At the front of a mobile robot's cabinet the level top rolls into a sloping screen panel; this piece edges its right half. Measured from the cabinet's centre, x forward, it meets a straight trim piece at x 200: a band 20 mm high on the side face, y −270, with a ledge for the cover. At x 233 the top bends down over a 120 mm radius to 45°. The slope ends 288 mm further down in a lip: a 168 mm corner, then a 1,000 mm arc to the centre line. The 4 mm cover sheet follows the same path, 18.3 mm inside the outline. Below, a removable 3 mm hood, which slides on from behind, reaches forward to x 284, its edge 1 mm under the band. From there on a fixed nose shell is bonded to the underside. Spray must run off outside. Needed: 12 a year.

This path bends in two planes, over the brow and then round the lip, so neither sheet nor a straight profile can follow it. Nylon powder printing can, and 12 a year don't repay a mould. The PA12 is filled and painted.

The crowned 20 mm band and the 10 mm ledge, 4 mm down, run the whole way, so the cover stays flush from the level top to the lip.

The underside changes with its neighbour. As far as 30° round the brow, close to x 283, it has a 4 mm groove for the hood's edge, with a 12 mm inner lip. The outer lip starts 6 mm deep and runs out to nothing over that arc. Beyond it the groove stops, and the plain underside gives the nose shell a face to bond to.

The part in FreeCAD (millimetres):

```python
"""Front trim near."""

import math
import FreeCAD as App
import Part
from FreeCAD import Vector

HALF_WIDTH = 270
WALL = 3  # of the hood; the top cover is DECK_T thick
DECK, DECK_T, BROW_X, BROW_R, SLOPE = 844, 4, 233, 120, 45
TRIM_W, TRIM_H, TRIM_LAP, TRIM_SPLIT, TRIM_OUT = 18, 20, 10, (-160, 200), 2.5
GROOVE_LIPS, GROOVE_PLAY, GROOVE_TURN = (6, 12), 0.5, 30
LIP_RUN, LIP_CORNER_R, LIP_R = 288, 168, 1000  # down the slope from the brow
Y_DIR, Z_DIR = Vector(0, 1, 0), Vector(0, 0, 1)


def sin(degrees):
    return math.sin(math.radians(degrees))


def cos(degrees):
    return math.cos(math.radians(degrees))


def outline(x, *corners):
    """A face across x from (inset, height) corners, the first one sharp. A third number breaks that corner: a chamfer if positive, a radius if negative."""
    points = [Vector(x, inset - HALF_WIDTH, height) for inset, height, *edge in corners]
    edges, last = [], points[0]
    for i in range(1, len(points)):
        point, edge = points[i], corners[i][2:]
        if not edge:
            edges.append(Part.LineSegment(last, point).toShape())
            last = point
            continue
        back = (points[i - 1] - point).normalize()
        ahead = (points[(i + 1) % len(points)] - point).normalize()
        if edge[0] > 0:
            start, end = point + back * edge[0], point + ahead * edge[0]
            broken = Part.LineSegment(start, end)
        else:
            radius = -edge[0]
            half_turn = (math.pi - back.getAngle(ahead)) / 2
            reach = radius * math.tan(half_turn)
            start, end = point + back * reach, point + ahead * reach
            middle = point + (back + ahead).normalize() * (radius / math.cos(half_turn) - radius)
            broken = Part.Arc(start, middle, end)
        edges += [Part.LineSegment(last, start).toShape(), broken.toShape()]
        last = end
    edges.append(Part.LineSegment(last, points[0]).toShape())
    return Part.Face(Part.Wire(edges))


SLOPE_PLANE = App.Placement(
    Vector(BROW_X + BROW_R * sin(SLOPE), 0, DECK - BROW_R * (1 - cos(SLOPE))),
    App.Rotation(Y_DIR, SLOPE))
LIP_Y = HALF_WIDTH - LIP_CORNER_R
LIP_TURN = math.degrees(math.asin(LIP_Y / (LIP_R - LIP_CORNER_R)))
LIP_X = LIP_RUN - LIP_R + (LIP_R - LIP_CORNER_R) * cos(LIP_TURN)


def trim_section(x, top=0):
    """The trim band's section: a crowned bevel and a ledge for the top cover."""
    low = top - TRIM_H
    return outline(
        x, (-TRIM_OUT, low), (TRIM_W * 0.2, top - TRIM_H * 0.45, -20), (TRIM_W - 2, top), (TRIM_W, top), (TRIM_W, top - DECK_T),
        (TRIM_W + TRIM_LAP, top - DECK_T), (TRIM_W + TRIM_LAP, top - 2 * DECK_T), (TRIM_W, top - 2 * DECK_T), (3 * WALL, low))


def lip_sections(x, top):
    """The outer and inner lips under the band, with a groove for the hood's edge between them."""
    low, (outer, inner), behind = top - TRIM_H, GROOVE_LIPS, WALL + GROOVE_PLAY
    outer_lip = outline(x, (-GROOVE_PLAY, low), (-GROOVE_PLAY, low - outer, 0.8), (-TRIM_OUT, low - outer), (-TRIM_OUT, low))
    inner_lip = outline(x, (3 * WALL, low), (behind + WALL, low - inner), (behind, low - inner, 2), (behind, low))
    return outer_lip, inner_lip


def lip_relief():
    """What is left off the trim's outer lip: all that lies under a line, seen from the side."""
    bottom, under = DECK - 3 * TRIM_H, BROW_R - TRIM_H
    y = -HALF_WIDTH - 2 * TRIM_OUT
    start = Vector(BROW_X, y, DECK - TRIM_H - GROOVE_LIPS[0])
    lip_end = Vector(BROW_X + under * sin(GROOVE_TURN), y, DECK - BROW_R + under * cos(GROOVE_TURN))
    end = start + (lip_end - start) * 2  # the line runs on past the end of the lip
    side = Part.makePolygon([start, end, Vector(end.x, y, bottom), Vector(start.x, y, bottom), start])
    return Part.Face(side).extrude(Vector(0, 2 * TRIM_OUT, 0))


def make_front_trim_near():
    brow = Vector(BROW_X, 0, DECK - BROW_R)

    # straight along the deck
    straight = Vector(BROW_X - TRIM_SPLIT[1], 0, 0)
    sections = [trim_section(TRIM_SPLIT[1], DECK), *lip_sections(TRIM_SPLIT[1], DECK)]
    parts = [section.extrude(straight) for section in sections]

    # over the brow; the outer lip runs out where the relief line meets the band
    outer_lip, inner_lip = lip_sections(BROW_X, DECK)
    parts.append(trim_section(BROW_X, DECK).revolve(brow, Y_DIR, SLOPE))
    parts.append(outer_lip.revolve(brow, Y_DIR, SLOPE).cut(lip_relief()))
    parts.append(inner_lip.revolve(brow, Y_DIR, GROOVE_TURN))

    # down the slope, round the corner and along the nose to the middle
    corner = Vector(LIP_X, -LIP_Y, 0)
    at_corner = trim_section(LIP_X)
    at_nose = at_corner.rotated(corner, Z_DIR, 90 - LIP_TURN)
    on_slope = [
        trim_section(0).extrude(Vector(LIP_X, 0, 0)),
        at_corner.revolve(corner, Z_DIR, 90 - LIP_TURN),
        at_nose.revolve(Vector(LIP_RUN - LIP_R, 0, 0), Z_DIR, LIP_TURN),
    ]
    parts += [part.transformed(SLOPE_PLANE.toMatrix()) for part in on_slope]

    return parts[0].multiFuse(parts[1:]).removeSplitter()


result = make_front_trim_near()
Part.show(result)
```
